A motor's housing can reach 95 °C, and whoever reaches for it has to be warned. Please design the hot-surface label.

It sits on the housing's painted side, on a flat 33 mm high between cooling fins. Measured from the housing's front edge, a text label begins at 41.5 mm, so the free length is 0 to 41.5 mm. The label's middle goes 28.5 mm from that edge and 1 mm below the middle of the flat.

It will meet coolant, oil mist and wiping, and must stay on for the motor's life. It carries no load. Fitters put it on by hand as one of the last steps. 20,000 a year.

A warning sign is known by its triangle before anyone reads it, so the label itself is a triangle, point up. Its hot-surface symbol has still to be added. It is drawn 15 mm wide and 12.5 mm high to its sharp corners, close to equal-sided; with the corners rounded it measures 14.2 by 12.0 mm. That leaves space to the fins above and below, and to the text label behind, even when it is stuck on a little crooked.

The material is self-adhesive polyester film, 0.1 mm thick, which bears 95 °C and oil. It is thin enough that a wiping cloth finds little edge to catch. The corners have a 0.5 mm radius, because sharp points are where a label starts to peel.

An etched flexible die on a magnetic cylinder cuts it from the roll. A steel-rule die is cheaper, but bent rule does not reliably hold a 0.5 mm radius at corners as narrow as these, about 60°.

CAD program (CadQuery, mm):

```python
"""Heat label. The origin is the middle of the sharp-cornered triangle, on the adhesive face; +Y is up.

The 40.5 in HEAT_LABEL is the middle's distance from the motor's mounting face, which lies 12 ahead of
the housing's front edge: 28.5 from that edge.
"""

import cadquery as cq

LABEL_T = 0.1
HEAT_LABEL = (15, 12.5, 40.5)

length, height = HEAT_LABEL[:2]
film = (
    cq.Workplane("XY")
    .polyline([(-length / 2, -height / 2), (length / 2, -height / 2), (0, height / 2)])
    .close()
    .extrude(LABEL_T)
    .edges("|Z")
    .fillet(0.5)
)

result = film
```
